- Carrier for an idler gear's stud, on top of a worm gearbox in a gear case.
- Datum: the gearbox's output axis, on its upper face; y points to a locating post, x away from the plates' axis.
- Gearbox: a 179.95 mm spigot centres the part; four M12 threads on a 215 mm circle, at 45° to x and y.
- Post: 24.97 mm across, at y = 250, ending 20 mm up.
- Stud: a 24.97 mm shank at x = -80.4, y = 119.4. This sets the gear centres, so it must be exact.
- Room: the gear's 110 mm hub turns round the stud, from 22 mm up. The gearbox housing is 44 mm below the datum.
- Load: 900 N m at the driven gear of 208 mm radius gives 4.3 kN at each of the idler's two meshes, together up to 8.7 kN on the stud, 49 mm up.
- Oil drips on it. Quantity: 40 a year.

Only 22 mm lies between the gearbox and the turning hub, so the part is a flat 20 mm plate of S235. Its outline is laser-cut; the holes that set the gear centres are milled.

- **Location:** a 180 mm bore on the spigot and a 25 mm hole on the post fix centre and angle. The stud's 25 mm hole is placed from these two.
- **Screws:** one of the four M12 screws sits 44 mm from the stud, under the gear's hub, where only 2 mm is free. All heads are therefore sunk in 20 mm counterbores, 13 mm deep, and lie 1 mm below the face.
- **Strength:** 8.7 kN acts 39 mm above the plate's middle, which is 340 N m. On the stud's side of the bore about 50 mm of width is left: 340 000/(50 x 20²/6) = 102 N/mm².
- **Outline:** 236 mm wide round the gearbox, narrowing to a 64 mm lug that keeps 19.5 mm of steel round the post's hole.

CAD program (CadQuery, mm):

```python
"""Idler plate."""

import cadquery as cq
from math import acos, cos, sin


class Gear:
    """Module and teeth."""

    def __init__(self, m, z):
        self.m = m
        self.z = z

    @property
    def r(self):
        return self.m * self.z / 2


def centres(a, b):
    return a.r + b.r


DRUM_GEAR, DRUM_PINION = Gear(4, 147), Gear(4, 33)
CENTRE_GEAR, IDLER, CENTRE_PINION = Gear(4, 104), Gear(4, 48), Gear(4, 24)
COUNTER_X = centres(DRUM_GEAR, DRUM_PINION)
IDLER_R = centres(CENTRE_GEAR, IDLER)
IDLER_ANGLE = acos((IDLER_R ** 2 + COUNTER_X ** 2 - centres(IDLER, CENTRE_PINION) ** 2) / (2 * IDLER_R * COUNTER_X))
IDLER_X, IDLER_Y = IDLER_R * cos(IDLER_ANGLE), IDLER_R * sin(IDLER_ANGLE)
REDUCER_SPIGOT = 180
REDUCER_PCD = 215
DRIVE_PLATE_T = 20
DRIVE_PLATE_W = 236
LOCATOR_R = 250
LOCATOR_SEAT = 25
LOCATOR_LAND = 32
SCREW_CLEARANCE = 13.5
SCREW_COUNTERBORE = 20
SCREW_SEAT = 7  # height of the seats above the underside
IDLER_SHANK = 25

half = DRIVE_PLATE_W / 2
lug_y = LOCATOR_R + LOCATOR_LAND

plate = (
    cq.Workplane("XY")
    .polyline([
        (-half, -half), (half, -half), (half, 160),
        (LOCATOR_LAND, lug_y), (-LOCATOR_LAND, lug_y), (-half, 160),
    ])
    .close()
    .extrude(DRIVE_PLATE_T)
    .edges("|Z and (not >Y)").fillet(30)
    .edges("|Z and >Y").fillet(20)
)

top = (0, 0, DRIVE_PLATE_T)
plate = (
    plate
    .faces(">Z").workplane(origin=top)
    .hole(REDUCER_SPIGOT)
    .faces(">Z").workplane(origin=top)
    .pushPoints([(0, LOCATOR_R)])
    .hole(LOCATOR_SEAT)
    .faces(">Z").workplane(origin=top)
    .polarArray(REDUCER_PCD / 2, 45, 360, 4)
    .cboreHole(SCREW_CLEARANCE, SCREW_COUNTERBORE, DRIVE_PLATE_T - SCREW_SEAT)
    .faces(">Z").workplane(origin=top)
    .pushPoints([(IDLER_X - COUNTER_X, IDLER_Y)])
    .hole(IDLER_SHANK)
)

result = plate
```
